Where a removable right wing panel meets the centre body of a foam flying wing, the two leading edges must stay in line and be protected from knocks. Taking the leading edge at the joint as datum, the foam surfaces lie 8 mm above and 5 mm below it at 7 mm aft, and 18 mm above and 11 mm below at 35 mm aft; the edge is swept 27 degrees on both sides of the joint. The part stays with the panel, which slides on sideways along two tubes with 0.2 mm of play that carry the 24 N of lift, so it sees only the leftover shift and brushes with grass. Plan for 3,000 right-hand ones a year.

Two soft foam edges that butt together would soon dent and step, so a thin hard shell wraps both. It is injection-moulded ABS, which is tough and glues well. The wall is 1.2 mm in the fore-and-aft section, which leaves 1.07 mm square to the swept edge at the nose, enough for a part that carries little load and thin enough to stand only slightly proud of the wing.

The shell is 24 mm wide at its rear edge, about half on each side of the joint, and reaches 37 mm aft of the leading edge. The inside follows the wing with 0.1 mm for glue on the panel's half; the other half slips over the body. Because the edge is swept, the cuff stays clear of the body while the panel slides in and closes on it only at the end.

The section widens all the way aft, so the mould opens along the chord with no side action. The two ends have 1 degree of draft.

The model, in build123d:

```python
"""Right cuff, drawn in place on the aircraft.

X runs to the right wing tip from the aircraft's middle, y forward with its nose at 0, z up from the chord plane.
The leading edge at the joint lies at (380, -301, 0)."""

import math
from functools import cache
from build123d import *

DRAFT = 2  # degrees by which the wing section's curves lean aft where they start at the nose
GLUE = 0.1  # gap between the cuff and the foam
TE_T = 3.8  # trailing edge, thick enough to fill
PIVOT = 0.8  # washout turns each section about this part of its chord
AIRFOIL = [  # reflexed, 10% thick: station, upper and lower surface in % of the chord
    (0.6, 1.1, -0.8), (2, 2.2, -1.4), (5, 3.7, -2.2), (10, 5, -2.9), (18, 6.1, -3.3), (28, 6.5, -3.3),
    (40, 6.2, -3), (52, 5.3, -2.4), (64, 3.8, -1.8), (76, 2.2, -1.2), (88, 0.8, -0.6), (100, 0, 0)]
WING = [  # x, leading edge y, trailing edge y, thickness %, rise, washout
    (0, 0, -674, 9, 0, 0), (25, -5, -671, 9, 0, 0), (50, -20, -659, 9, 0, 0), (75, -47, -638, 9.2, 0, 0),
    (100, -87, -622, 9.5, 0, 0), (125, -131, -616, 9.8, 0, 0), (155, -163, -616, 10.5, 0, 0), (195, -193, -620, 10.8, 0, 0),
    (250, -229, -629, 10.6, 0, 0), (315, -267, -641, 10.3, 0, 0), (380, -301, -655, 10, 0, 0), (460, -342, -677, 10, 0, 0.3),
    (550, -386, -703, 10, 0, 0.7), (640, -431, -729, 10, 0, 1), (730, -476, -756, 10, 0, 1.4), (810, -517, -781, 10, 0, 1.7),
    (868, -549, -799, 10, 0, 2), (908, -582, -813, 10, 3, 2), (940, -624, -827, 10, 9, 2), (964, -673, -841, 10, 17, 2),
    (981, -726, -854, 10, 25, 2), (992, -775, -862, 12, 31, 2), (1000, -820, -846, 16, 35, 2)]
JOINT_X = 380
CUFF_W, CUFF_Y, CUFF_T = 24, -338, 1.2


def tan(degrees):
    return math.tan(math.radians(degrees))


def outline(points, radius=0, plane=Plane.XY, grow=0):
    """A polygon with round corners, grown all round."""
    turn = sum(a[0] * b[1] - a[1] * b[0] for a, b in zip(points, [*points[1:], points[0]]))
    with BuildSketch(plane) as sketch:
        Polygon(*(points if turn > 0 else points[::-1]), align=None)
        if radius:
            fillet(sketch.vertices(), radius)
        if grow:
            offset(amount=grow, kind=Kind.INTERSECTION)
    return sketch.sketch


def oblong(x0, x1, y0, y1, radius=0):
    return outline([(x0, y0), (x1, y0), (x1, y1), (x0, y1)], radius)


def pocket(sketch, floor, mouth, draft=DRAFT):
    """The room of a pocket, which widens from its floor to its mouth."""
    with BuildPart() as room:
        extrude(sketch.moved(Pos(0, 0, floor)), amount=mouth - floor, taper=-draft)
    return room.part


def faired(rows, count, spread):
    """Rows at even steps on fair curves through the given ones."""
    steps = [math.hypot(b[0] - a[0], spread * math.dist(a[1:], b[1:])) for a, b in zip(rows, rows[1:])]
    rates = [[(v - u) / h for u, v in zip(a, b)] for a, b, h in zip(rows, rows[1:], steps)]
    inner = [[(p * k + q * h) / (h + k) if p * q > 0 else 0 for p, q in zip(a, b)] for a, b, h, k in zip(rates, rates[1:], steps, steps[1:])]
    slopes, out = [rates[0], *inner, rates[-1]], []
    for i in range(count):
        s, k = i * sum(steps) / (count - 1), 0
        while k < len(steps) - 1 and s > steps[k]:
            s, k = s - steps[k], k + 1
        t, h = s / steps[k], steps[k]
        weights = (1 + 2 * t) * (1 - t) ** 2, t * (1 - t) ** 2 * h, t * t * (3 - 2 * t), t * t * (t - 1) * h
        out.append([sum(w * v for w, v in zip(weights, values)) for values in zip(rows[k], slopes[k], rows[k + 1], slopes[k + 1])])
    return out


def wing_row(x):
    return min(faired(WING, 4000, 0.6), key=lambda row: abs(row[0] - x))


def chord_z(row, y):
    _, front, rear, _, rise, washout = row
    return rise + (front - y - PIVOT * (front - rear)) * tan(washout)


def surfaces(row):
    """The upper and the lower curve of a wing section, from the leading edge aft."""
    x, front, rear, thick = row[:4]
    chord, nose, curves = front - rear, Vector(x, front, chord_z(row, front)), []
    steps = [0, *(math.sqrt(station[0] / 100) for station in AIRFOIL)]
    for column, way in ((1, 1), (2, -1)):
        points = []
        for station, step in zip(AIRFOIL, steps[1:]):
            y = front - chord * station[0] / 100
            points.append(Vector(x, y, chord_z(row, y) + chord * station[column] * thick / 1000 + way * step * TE_T / 2))
        first = Vector(0, -tan(DRAFT), way) * abs(points[0].Z - nose.Z) / steps[1]
        last = (points[-1] - points[-2]) / (steps[-1] - steps[-2])
        curves.append(Edge.make_spline([nose, *points], [first, last], parameters=steps, scale=False))
    return curves


def along_nose(sketch, floor, mouth, draft=DRAFT):
    """A pocket along y, from a sketch in x and z."""
    return Rot(90, 0, 0) * pocket(sketch, -floor, -mouth, draft)


def cuff_form(stand_off):
    """The leading edge at the joint, grown by stand_off."""
    sections = []
    for x in (JOINT_X - CUFF_W, JOINT_X, JOINT_X + CUFF_W):
        upper, lower = surfaces(wing_row(x))
        steps = (0.25, 0.17, 0.1, 0.05, 0.022, 0.008)
        points = [upper @ t + (upper % t).cross(Vector(-stand_off, 0, 0)) * -1 for t in steps]
        points += [upper @ 0 + (0, stand_off, 0), *(lower @ t + (lower % t).cross(Vector(-stand_off, 0, 0)) for t in steps[::-1])]
        rim = Edge.make_spline(points)
        sections.append(Face(Wire([rim, Edge.make_line(rim @ 1, rim @ 0)])))
    with BuildPart() as form:
        loft(sections)
    return form.part


def cuff_bounds():
    return along_nose(oblong(JOINT_X - CUFF_W / 2 + 1, JOINT_X + CUFF_W / 2 - 1, -40, 40), CUFF_Y + 55, CUFF_Y, 1)


@cache
def make_right_cuff():
    with BuildPart() as cuff:
        add(cuff_form(GLUE + CUFF_T))
        add(cuff_bounds(), mode=Mode.INTERSECT)
        add(cuff_form(GLUE), mode=Mode.SUBTRACT)
    return cuff.part


result = make_right_cuff()
```
